- Finishes the cut edge of a soft hand strap, worn on the sound hand during therapy, where its rounded end closes over the other end.
- Datum: on the strap's flat upper face, midway across it and 65 from the tip of the rounded end; x along it, away from that tip.
- The strap is 2 mm neoprene, 40 wide. Its edges run straight at y ±20 as far as x −47. From there the end curves in through (−58.7, ±14) to a tip at x −65.
- At x 46 the strap begins to turn down into a fold.
- It lies flat on the strap, and is peeled and bent at every use.
- 20,000 a year.

The edge is handled each time the strap is opened, so it gets a tape 1 mm thick, half the strap's own thickness, which still lets the end bend.

I cut it in one piece from flat material, because its outer line then follows the curved end exactly and has no joint at the tip, where fingers pull. It is a long U, 4 wide along the legs and at the tip and about 4.8 where the curve turns in between them, with its outside on the strap's edge. That is enough for a row of stitches 3 in from the edge.

Both legs stop at x 46, before the strap turns, so the tape stays flat and has no fold to follow. A bar 5 wide crosses between the legs at x 25.

CAD program (build123d, mm):

```python
"""Mirror binding. Tape round the closing end and across the strap."""

from build123d import *

CLOTH = 2  # fabric-faced neoprene
TAPE = 1  # edge binding and hook tape
FAR = 400


def cutter(*runs, plane=Plane.XZ):
    """The room inside a cut line. Each run is a point or a list of points on a curve; straight cuts join them."""
    runs = [run if isinstance(run, list) else [run] for run in runs]
    with BuildPart() as room:
        with BuildSketch(plane):
            with BuildLine():
                for run, after in zip(runs, runs[1:] + runs[:1]):
                    if len(run) > 1:
                        Spline(*run)
                    Line(run[-1], after[0])
            make_face()
        extrude(amount=FAR / 2, both=True)
    return room.part


def skin(faces, keep):
    return Shell([face for whole in faces if (left := whole & keep) for face in left.faces()])


def cut_cloth(faces, keep, thickness):
    """A cloth panel: the faces, cut to the room keep and given their thickness outward."""
    with BuildPart() as panel:
        add(Solid.thicken(skin(faces, keep), thickness))
    return panel.part


MIRROR_L = 102
MIRROR_W = 40
MIRROR_TIP = 14
MIRROR_R = 3
MIRROR_TAPE, CROSS_X, CROSS_W = 4, MIRROR_L / 2 - 26, 5


def mirror_outline(inset=0):
    y, left = MIRROR_W / 2 - inset, -MIRROR_L / 2
    return cutter((MIRROR_L, y), [(left + 4, y), (left - 0.55 * MIRROR_TIP + inset, 0.7 * y), (left - MIRROR_TIP + inset, 0), (left - 0.55 * MIRROR_TIP + inset, -0.7 * y), (left + 4, -y)], (MIRROR_L, -y), plane=Plane.XY)


room = (mirror_outline() & Pos(MIRROR_L / 2 - MIRROR_R - CLOTH, 0) * Box(FAR, FAR, FAR, align=(Align.MAX, Align.CENTER, Align.CENTER))) - (mirror_outline(MIRROR_TAPE) - Pos(CROSS_X, 0) * Box(CROSS_W, FAR, FAR))

result = cut_cloth([Face.make_rect(FAR, FAR)], room, TAPE)
```
